- One of two facing ears that carry the fixed axis of a universal joint under a simulator seat. 100 a year.
- Datum: the joint's axis, and the ear's inner face 25 mm from the joint's centre.
- Needle cup: 24 mm outside, 15.5 mm long, a press fit. Its closed end sits 37.5 mm from the joint's centre, and the ear must stop it there.
- Two round spacers, 16 mm in diameter, hold the ears 50 mm apart. They stand 65 and 105 mm below the axis. Each end has a 10 mm pilot, 4.5 mm long, and an M6 thread.
- The foot stands on a steel plate 144 mm below the axis and is held by two M8 screws from below, 20 mm apart.
- Load per ear: 1.5 kN down, and up to 220 N along the axis.

What matters here is that two cups end up in line. I mill the ear from 6061 and bore the cup's seat and both spacer seats in one set-up from the inner face, so the spacers' pilots carry the alignment from ear to ear.

The cup's seat is 24 H7 and 12.5 mm deep, which puts the closed end at 37.5 mm. With the ear 16 mm thick, a 3.5 mm floor remains to stop it, and a 16 mm hole through that floor lets the cup be pressed out. The top is a full 18 mm radius, with 6 mm of metal round the cup. The spacer seats are 5 mm deep for 4.5 mm pilots, so the shoulders meet first and set the gap.

If one ear took the 220 N alone, its foot would see 32 Nm over 36 × 16² / 6 = 1,536 mm³, or 21 MPa. The M8 threads are 15 mm deep. The seats are masked when the ear is anodised.

CAD program (CadQuery, mm):

```python
"""Yoke ear."""

import cadquery as cq

BAR = 30
CLEAR = {3: 3.4, 4: 4.5, 5: 5.5, 6: 6.6, 8: 9}
FOOT_H = 15
PLATE_T = 3.5
TREAD_H = 1.5
PLATE_Z = FOOT_H + BAR
DECK = PLATE_Z + PLATE_T + TREAD_H
PIVOT = cq.Vector(0, 895, 232)
CUP_D = 24
CROSS_SPAN = 75
EAR_W, EAR_T, EAR_GAP, EAR_SCREW, EAR_HOLE = 36, 16, 50, 10, 16
EAR_SEAT = (CROSS_SPAN - EAR_GAP) / 2
PIVOT_PLATE_T = 8
EAR_H = PIVOT.z - DECK - BAR - PIVOT_PLATE_T
YOKE_PILOT_D = 10
YOKE_PILOT_DEPTH = 5
EAR_PILOTS = [(0, -65), (0, -105)]
SIDES = (-1, 1)

LEAD_IN = 0.5
EAR_TAP = 15


def tapped(origin, size, depth, core):
    """A blind tapped hole that runs along +Y from origin: the thread at its major diameter, then the tap drill's lead and point."""
    drilled = depth + 3 * (size - core)
    return (
        cq.Workplane("XY", origin=origin)
        .polyline([(0, 0), (size / 2, 0), (size / 2, depth), (core / 2, depth), (core / 2, drilled), (0, drilled + 0.18 * core)])
        .close()
        .revolve(360, (0, 0), (0, 1))
    )


ear = (
    cq.Workplane("XY")
    .moveTo(-EAR_W / 2, -EAR_H)
    .lineTo(EAR_W / 2, -EAR_H)
    .lineTo(EAR_W / 2, 0)
    .threePointArc((0, EAR_W / 2), (-EAR_W / 2, 0))
    .close()
    .extrude(-EAR_T)
    .pushPoints([(0, 0)])
    .cboreHole(EAR_HOLE, CUP_D, EAR_SEAT)  # H7 seat for the needle cup
    .pushPoints(EAR_PILOTS)
    .cboreHole(CLEAR[6], YOKE_PILOT_D, YOKE_PILOT_DEPTH)  # H7 seats for the spacers
    .faces(">Z")
    .edges("%CIRCLE")
    .filter(lambda e: e.IsClosed())
    .chamfer(LEAD_IN)
)
for s in SIDES:
    ear = ear.cut(tapped((s * EAR_SCREW, -EAR_H, -EAR_T / 2), 8, EAR_TAP, 6.8))

result = ear
```
